One wheel drive of a sprung cart needs a piece that slides up and down on two rods and holds bearing housing and gearbox in line. Origin: the wheel's axis at the wheel's middle; y up, z outward, mm.

- Housing: 170 flange against z −98, 109.88 spigot 8 long, six M8 on a 73 radius. It must float until the gearbox's shaft has centred it.
- Gearbox: 120 square flange against z −120, 110 spigot 6 long, four M8 on a 65 radius at 45°.
- Rods: upright, at x ±140, z −131. Flanged bushes, 48 outside and 30 long, are pressed in from y 170 and y −30, and need grease.
- Springs, 75 across, stand round the rods on y 170.
- Buffers at x ±60, z −109 must be met at y 223.
- Nothing below y −100.

Wheel load is 8.9 kN, up to 50 outside the wheel's middle, with 1.19 kN sideways at the floor, 160 below the axis. Dust and grit; 200 a year.

The carrier turns an overhung wheel's tilt into side forces on two rods, so line and stiffness matter most. I flame-cut it from 70 mm S355 plate and mill it; that avoids a weldment that could warp.

The middle is a 22 mm web, faced on both sides. One 110 mm register through it centres the gearbox. The housing has 0.12 mm of play there, and is screwed tight once the gearbox's shaft has centred it. The tilt, 8.9 × 181 + 1.19 × 160 = 1,800 N m, leaves the web as torsion through two sections 200 × 22 mm, at about 30 MPa.

The two ears keep the plate's full 70 mm, which leaves 11 mm of wall round the 48 mm bores. They are 200 mm high, so the bushes stand far apart. Each bore is cut from both ends and honed through in one stroke, to keep its two bushes in line.

Spot faces 80 mm across seat springs and bush flanges. Grease holes enter from the ears' ends. The web rises to y 223 for the buffers, and a window in it saves 1.6 kg.

The model, in FreeCAD:

```python
"""Carrier."""

import math

import FreeCAD as App
import Part
from FreeCAD import Vector

WHEEL_W = 160
HOUSING_BOLT_R = 73
HOUSING_BOLTS = 6
CARRIER_FACE, CARRIER_T, CARRIER_SKIM, EAR_T = -98, 22, 2, 70
REGISTER_D = 110
REDUCER_BOLT_R = 65
CARRIER_W, CHANNEL_W, CARRIER_FOOT, CARRIER_HEAD, CARRIER_SPAN, EAR_FOOT, EAR_HEAD = 190, 194, -88, 223, 368, -30, 170
CARRIER_WINDOW, CARRIER_WINDOW_Y = (110, 90, 20), 132
ROD_X = 140
ROD_Z = -131
BUSH_D = 48
SPOT_FACE_D, SPOT_FACE_DEPTH = 80, 2
EAR_MIDDLE = (EAR_FOOT + EAR_HEAD) / 2
TOOLING_HOLES = [(u * 106, EAR_MIDDLE + y) for u in (-1, 1) for y in (-80, 0, 80)]
GREASE_Y = 20  # the nipples stand on the ears' ends, beyond the wheel's 160 radius, and are reached from outside
CLEAR = {3: 3.4, 4: 4.5, 5: 5.5, 6: 6.6, 8: 9, 10: 11, 12: 13.5, 16: 17.5, 20: 21}
LEAD_IN = 0.8


def circle_of(radius, count, start=0):
    angles = [math.radians(start + 360 * k / count) for k in range(count)]
    return [(radius * math.cos(a), radius * math.sin(a)) for a in angles]


HOUSING_HOLES = circle_of(HOUSING_BOLT_R, HOUSING_BOLTS)
REDUCER_HOLES = circle_of(REDUCER_BOLT_R, 4, 45)


def carrier_outline(z=0):
    w, span = CARRIER_W / 2, CARRIER_SPAN / 2
    low, high = EAR_FOOT - SPOT_FACE_DEPTH, EAR_HEAD + SPOT_FACE_DEPTH
    right = [
        (w - 40, CARRIER_FOOT),
        (w, CARRIER_FOOT + 40),
        (w, low),
        (span, low),
        (span, high),
        (w, high),
        (w, CARRIER_HEAD),
    ]
    points = right + [(-x, y) for x, y in reversed(right)]
    return Part.Face(Part.makePolygon([Vector(x, y, z) for x, y in points + points[:1]]))


def make_carrier():
    """Carries housing and reducer on one register; its two ears slide on the rods."""
    top = CARRIER_FACE + CARRIER_SKIM
    carrier = carrier_outline(top).extrude(Vector(0, 0, -EAR_T))

    length, width, radius = CARRIER_WINDOW
    window = Part.makeBox(length, width, EAR_T, Vector(-length / 2, CARRIER_WINDOW_Y - width / 2, top - EAR_T))
    corners = [e for e in window.Edges if e.BoundBox.ZLength > EAR_T / 2]
    carrier = carrier.cut(window.makeFillet(radius, corners))

    for z in (CARRIER_FACE, CARRIER_FACE - CARRIER_T - EAR_T):
        corner = Vector(-CHANNEL_W / 2, -1.5 * CARRIER_HEAD, z)
        carrier = carrier.cut(Part.makeBox(CHANNEL_W, 3 * CARRIER_HEAD, EAR_T, corner))

    holes = [(0, 0, REGISTER_D / 2)]
    holes += [(x, y, 8 / 2) for x, y in HOUSING_HOLES + REDUCER_HOLES]
    holes += [(x, y, CLEAR[6] / 2) for x, y in TOOLING_HOLES]
    carrier = carrier.cut([Part.makeCylinder(r, 2 * WHEEL_W, Vector(x, y, 0), Vector(0, 0, -1)) for x, y, r in holes])

    for u in (-1, 1):
        for y, v in ((EAR_HEAD, 1), (EAR_FOOT, -1)):
            carrier = carrier.cut(
                Part.makeCylinder(SPOT_FACE_D / 2, SPOT_FACE_DEPTH, Vector(u * ROD_X, y, ROD_Z), Vector(0, v, 0))
            )
        carrier = carrier.cut(
            Part.makeCylinder(BUSH_D / 2, EAR_HEAD - EAR_FOOT, Vector(u * ROD_X, EAR_FOOT, ROD_Z), Vector(0, 1, 0))
        )

    # lead-ins of the register and the bush bores
    rims = [
        e
        for e in carrier.Edges
        if isinstance(e.Curve, Part.Circle) and round(e.Curve.Radius, 3) in (REGISTER_D / 2, BUSH_D / 2)
    ]
    carrier = carrier.makeChamfer(LEAD_IN, rims)

    for u in (-1, 1):
        start = Vector(u * CARRIER_SPAN / 2, GREASE_Y, ROD_Z)
        carrier = carrier.cut(Part.makeCylinder(6 / 2, CARRIER_SPAN / 2 - ROD_X, start, Vector(-u, 0, 0)))
    return carrier.removeSplitter()


result = make_carrier()
Part.show(result)
```
